A 6 mm acrylic window pane must be held against a 10 mm metal cross bar without cracking, by two pieces behind it, 120 a year. Each is centred 232 mm to one side of the pane's middle and takes three M5 countersunk screws, 140 mm apart, that come through the bar and through 6.5 mm holes in the pane. On the screws' line there is room from 34 to 430 mm from the middle, the pane ends 25 mm below that line, and an inductive sensor 100 mm from the middle and 12.5 mm above the line must find metal there when the window is shut; a push of 100 N may come on the pane's edge, 445 mm above the screws.

Screw heads or washers would load acrylic at points, so a strip spreads the force. It is laser-cut from 6 mm 6061, 370 x 44 mm, and anodised.

The three holes are tapped M5, so no loose nuts are needed behind the window. An M5x22 screw passes 10 mm of bar and 6 mm of pane and ends flush after 6 mm of thread. The screws go in dry, because threadlocker crazes acrylic.

At about 2.2 kN a screw, the pane feels 6600/(370 x 44) = 0.4 MPa on average. But a 6 mm strip is too limber to carry the force 70 mm along: most of it lands within about 15 mm of each screw, at 2200/(3.14 x 15 x 15) = 3 MPa. Acrylic bears some 100 MPa in compression. Both strips together hold 13 kN on patches 30 mm across, so the joint stays closed there up to 13 x 30/8 = 49 N m. The push gives 44.5, which leaves little to spare. Beyond 49 the joint gapes slightly at one edge, but the pane cannot tip before about 13 x 22 = 286 N m.

The strip reaches 22 mm above the screw line and inward to 47 mm from the middle, which covers the sensor. Its corners are rounded to 3 mm.

The model, in build123d:

```python
"""Pane clamp."""

from build123d import *

XY = Plane.XY
CUT = Mode.SUBTRACT
CENTRE = [(0, 0)]


def plate(length, width, w0, w1, r=0, at=CENTRE, on=XY, mode=Mode.ADD):
    """Rectangles about the given points, extruded from w0 to w1."""
    with BuildSketch(on.offset(min(w0, w1))) as sketch:
        with Locations(*at):
            if r:
                RectangleRounded(length, width, r)
            else:
                Rectangle(length, width)
    extrude(sketch.sketch, abs(w1 - w0), dir=on.z_dir, mode=mode)


def disc(d, w0, w1, at=CENTRE, on=XY, mode=Mode.ADD):
    """Circles about the given points, extruded from w0 to w1."""
    with BuildSketch(on.offset(min(w0, w1))) as sketch:
        with Locations(*at):
            Circle(d / 2)
    extrude(sketch.sketch, abs(w1 - w0), dir=on.z_dir, mode=mode)


def holes(d, w0, w1, at=CENTRE, on=XY):
    disc(d, w0, w1, at, on, CUT)


def grid(pitch_u, pitch_v, count_u, count_v):
    return [((i - (count_u - 1) / 2) * pitch_u, (k - (count_v - 1) / 2) * pitch_v) for i in range(count_u) for k in range(count_v)]


PANE_CLAMP_L = 370
PANE_CLAMP_H = 44
PANE_CLAMP_T = 6
PANE_CLAMP_SCREWS = grid(140, 0, 3, 1)

with BuildPart() as part:
    plate(PANE_CLAMP_L, PANE_CLAMP_H, -PANE_CLAMP_T, 0, 3)
    holes(5, -PANE_CLAMP_T, 0, PANE_CLAMP_SCREWS)

result = part.part
```
